The leaf of a manual sheet-metal folder needs a main plate, which hangs between two sleeves and is swung up by hand, in unheated shops. From its top edge and front face, a 1270 mm row of tool segments, 14 mm thick, stands on the edge flush with the front; behind it a rail rests on the same edge, bears on the plate's back 18 mm behind the front, down to 74 mm, and is held from the rear by nine M10 screws, 150 mm apart and 28 mm down. The 42 mm sleeves have axes 670 mm to each side and 14 mm behind the front, and run from 80 mm above the edge to 165 mm below; handles and posts are welded under the lower edge, 150 mm down, a full fold presses evenly on the row with 29 kN, and 500 are needed a year.

Here the plate works as a beam on edge between the sleeves. A full fold bends it with 29,000 × (1340 / 4 − 1270 / 8) = 5.1 kN m. Counted as 18 mm thick and with a screw hole at mid-span, its 150 mm of height keeps the stress below 90 N/mm² even without help from the rail. S235 is enough, and welds readily to sleeves, handles and posts.

I laser-cut it from 20 mm plate. The rail's seat is milled 2 mm into the back after welding, so that it is straight whatever the welds have pulled. The top edge there is 18 mm thick: 14 for the segments and 4 for the rail. Nine M10 threads go right through.

The ends are hollowed to fit round the 42 mm sleeves. Both long edges flare out by 6 mm there, with an 8 mm radius, and lengthen the weld to 162 mm.

The part in OpenSCAD (millimetres):

```openscad
// Leaf plate. Its front on z = 0 and its top on y = 0; the ends are coped to the sleeves.

$fn = 96;
eps = 0.01;

SIDES = [-1, 1];  // left, right
WORK_LENGTH = 1270;
// the rail's seat, milled after welding
SEAT_DEEP = 2;
SEAT_MARGIN = 5;
SEAT_R = 10;
SEAT_L = WORK_LENGTH + 2 * SEAT_MARGIN;
SCREW_D = 10;
// the rail's screws
ROW_PITCH = 150;
ROW_COUNT = 9;
ROW = [for (k = [0 : ROW_COUNT - 1]) (k - (ROW_COUNT - 1) / 2) * ROW_PITCH];
TOOL_T = 14;  // of a segment; the sleeves' axes lie as far behind the front
LEAF_H = 150;
LEAF_T = 20;
LEAF_FLARE = 6;
LEAF_FLARE_R = 8;
RAIL_SCREW_DOWN = 28;
RAIL_DOWN = 74;
SLEEVE_X = 670;
SLEEVE_D = 42;

module rounded_rectangle(length, width, r) {
    offset(r = r)
        square([length - 2 * r, width - 2 * r], center = true);
}

// Both edges flare at the ends, and blend into the sleeves.
module leaf_outline(length) {
    difference() {
        translate([0, -LEAF_H / 2])
            square([length, LEAF_H + 2 * LEAF_FLARE], center = true);
        for (y = [2 * LEAF_FLARE_R, -LEAF_H - 2 * LEAF_FLARE_R])
            translate([0, y])
                rounded_rectangle(SEAT_L + 2 * LEAF_FLARE_R, 4 * LEAF_FLARE_R, LEAF_FLARE_R);
    }
}

module plate() {
    difference() {
        translate([0, 0, -LEAF_T])
            linear_extrude(LEAF_T)
                leaf_outline(2 * SLEEVE_X - SLEEVE_D / 2);
        for (s = SIDES)
            translate([s * SLEEVE_X, 0, -TOOL_T])
                rotate([90, 0, 0])
                    cylinder(d = SLEEVE_D, h = 2 * (LEAF_H + 2 * LEAF_FLARE), center = true);
        // the rail's seat
        translate([0, 0, -LEAF_T - eps])
            linear_extrude(SEAT_DEEP + eps)
                rounded_rectangle(SEAT_L, 2 * (RAIL_DOWN + SEAT_MARGIN), SEAT_R);
        for (x = ROW)
            translate([x, -RAIL_SCREW_DOWN, -LEAF_T - eps])
                cylinder(d = SCREW_D, h = LEAF_T + 2 * eps);
    }
}

plate();
```
